Where a switch's lever passes through a cabinet's side wall, a cover must close the 60 mm opening and steady the turning hub. With the wall's outer face and the lever axis as datums, three M5 screws sit on a 79 mm circle. The hub has a disc 48 mm across whose outward face lies 9.8 mm from the wall. From there a neck of 30 mm diameter runs out to the lever's eye, which begins at 11.7 mm. Someone heaving on the lever with 250 N can load the neck sideways with about 650 N. No wire of 2.5 mm may get in. Production is 20,000 a year, for indoor cabinets.

The hub's disc stands outside the wall, so the cover has to be a dish. I draw it 10 mm deep from 1.5 mm DC01 and pierce it afterwards, so that drawing does not distort the holes. Zinc plating follows.

The floor lies between 10 and 11.5 mm from the wall. That puts it between disc and lever with 0.2 mm on each side, so the flange also keeps the hub in place. The centre hole is 30.4 mm; even with the neck pushed over, the gap is 0.4 mm. Under 650 N the hole's edge sees 650 / (30 x 1.5), about 14 MPa.

The dish narrows from 61 to 56 mm, with generous radii for drawing, and its flat floor still takes the whole disc. The rim is 92 mm across, leaving almost 4 mm outside the 5.5 mm screw holes. A 2 mm hole in the rim is too small for the wire.

The part in build123d (millimetres):

```python
"""Wall flange."""

from math import cos, radians, sin, sqrt
from build123d import *

PLAY = 0.2  # the usual clearance of a moulded or punched fit
SHEET = 1.5
FLANGE_D = 92
DISH_D = 61
DISH_FLOOR_D = 56
DISH_DEPTH = 10
FLANGE_PCD, FLANGE_HOLE, FLANGE_START, PIP_D, PIP_ANGLE = 79, 5.5, 15, 2, 75  # three M5 screws in the cabinet wall
NECK_D = 30


def polar(r, angle):
    return r * cos(radians(angle)), r * sin(radians(angle))


def rounded(corners):
    """A sketch from corners (x, y, radius)."""
    with BuildSketch() as sketch:
        Polygon(*[c[:2] for c in corners], align=None)
        for x, y, r in corners:
            if r:
                fillet(sketch.vertices().sort_by_distance((x, y, 0))[0], r)
    return sketch.sketch


def dish(rim, lift):
    """A face of the flange from its axis out to radius rim: the inner one (lift 0) or the outer (lift SHEET)."""
    slope = (DISH_D - DISH_FLOOR_D) / 2 / DISH_DEPTH
    out = lift * (sqrt(1 + slope**2) - slope)
    return [(0, DISH_DEPTH + lift, 0), (DISH_FLOOR_D / 2 + out, DISH_DEPTH + lift, 4 + lift), (DISH_D / 2 + out, lift, 6.5 - lift), (rim, lift, 0)]


def flange_holes():
    screws = [(polar(FLANGE_PCD / 2, FLANGE_START + a), FLANGE_HOLE) for a in (0, 120, 240)]
    return [((0, 0), NECK_D + 2 * PLAY), (polar(FLANGE_PCD / 2, PIP_ANGLE), PIP_D), *screws]


with BuildPart() as flange:
    with BuildSketch(Plane.XZ):
        add(rounded(dish(FLANGE_D / 2, 0) + dish(FLANGE_D / 2, SHEET)[::-1]))
    revolve()
    for at, d in flange_holes():
        with Locations(at):
            Hole(d / 2)

result = flange.part
```
